This fitting carries air and solvent waste out through the wall of a glass vacuum tank into a hose of 6 mm bore, at 30 l/min. Distances run outward from the face that draws up against the wall's inner seal: a PTFE flange, 18 mm across, lies from 0 to 2 mm, glass to 14.5 mm, a rubber washer to 16.9 mm, and a collar threaded M10 x 1 to 27.9 mm. A PTFE sleeve of 10.1 mm bore lines the way to the collar. Inside the tank, a rack passes 9 mm from the datum face, and its floor plate lies 11 mm below the axis. Pushing on the hose takes about 45 N. The waste may hold dichloromethane, hexane or ethyl acetate; 500 a year.

It has to clamp a soft seal, resist chlorinated waste and grip a hose. Stainless 316 does this with thin walls, and hexagon bar gives the head its flats without milling.

The head is 17 mm across flats, nearly covering the 18 mm flange, and 5.5 mm high, so the rack passes. The M10 shank is 28 mm long, just through the collar.

Beyond it, three barbs at 4 mm pitch have 6.6 mm crests, which stretch a 6 mm hose by 10%. Their steep sides face the head, against the hose's pull.

The bore is 5 mm from the head to 20 mm along the shank, then 3.5 mm, leaving 1.05 mm of wall at the barb roots. Drilled from both ends, the small bore is only 23 mm deep instead of 48.5 mm.

The part in build123d (millimetres):

```python
"""Hose barb."""

from build123d import *

M10F = (10, 1)
LEAD = 0.7
EDGE = 0.5
WALL = 15
PANEL_DEPTH = 2.5
PANEL_T = WALL - PANEL_DEPTH
BUSH_T = 2
WASHER_T = 3
WASHER_SQUEEZE = 0.6
HEAD_AF, HEAD_H = 17, 5.5
COLLAR_L = 11
BARB_ROOT, BARB_CREST, BARB_PITCH, BARBS, BARB_BORE = 5.6, 6.6, 4, 3, 3.5  # for hose of 6 bore
TAIL_L = 15
SHANK_BORE, SHANK_BORE_TO = 5, 20
HEAD_AT, COLLAR_AT = -PANEL_T - BUSH_T, WASHER_T - WASHER_SQUEEZE
BUSH_L = COLLAR_AT - HEAD_AT  # the collar stops on the sleeve's end
SHANK_L = round(BUSH_L + COLLAR_L)


def revolved(profile, arc=360):
    """A body of revolution about z from a list of (radius, z)."""
    with BuildPart() as body:
        with BuildSketch(Plane.XZ):
            Polygon(*profile, align=None)
        revolve(axis=Axis.Z, revolution_arc=arc)
    return body.part


def ring(bore, outside, low, high, arc=360):
    return revolved([(bore / 2, low), (outside / 2, low), (outside / 2, high), (bore / 2, high)], arc)


def cone(low_r, high_r, low, high):
    return revolved([(0, low), (low_r, low), (high_r, high), (0, high)])


def hexagon(across_flats, low, high):
    with BuildPart() as prism:
        with BuildSketch(Plane.XY.offset(low)):
            RegularPolygon(across_flats / 2, 6, major_radius=False)
        extrude(amount=high - low)
    return prism.part


def barb_outline():
    """From the head to the tip."""
    r, tip = M10F[0] / 2, SHANK_L + TAIL_L
    points = [(r, 0), (r, SHANK_L - LEAD), (r - LEAD, SHANK_L), (BARB_ROOT / 2, SHANK_L)]
    for i in range(BARBS, 0, -1):
        foot = tip - i * BARB_PITCH
        points += [(BARB_ROOT / 2, foot), (BARB_CREST / 2, foot + 0.6), (BARB_CREST / 2, foot + 1)]
    return points + [(BARB_ROOT / 2, tip)]


with BuildPart() as barb:
    add(hexagon(HEAD_AF, -HEAD_H, 0))
    add(cone(HEAD_AF / 2 - EDGE, HEAD_AF / 2 - EDGE + HEAD_H, -HEAD_H, 0), mode=Mode.INTERSECT)  # chamfer
    add(revolved([(0, 0), *barb_outline(), (0, SHANK_L + TAIL_L)]))
    Hole(BARB_BORE / 2)
    add(ring(0, SHANK_BORE, -HEAD_H, SHANK_BORE_TO), mode=Mode.SUBTRACT)

result = barb.part
```
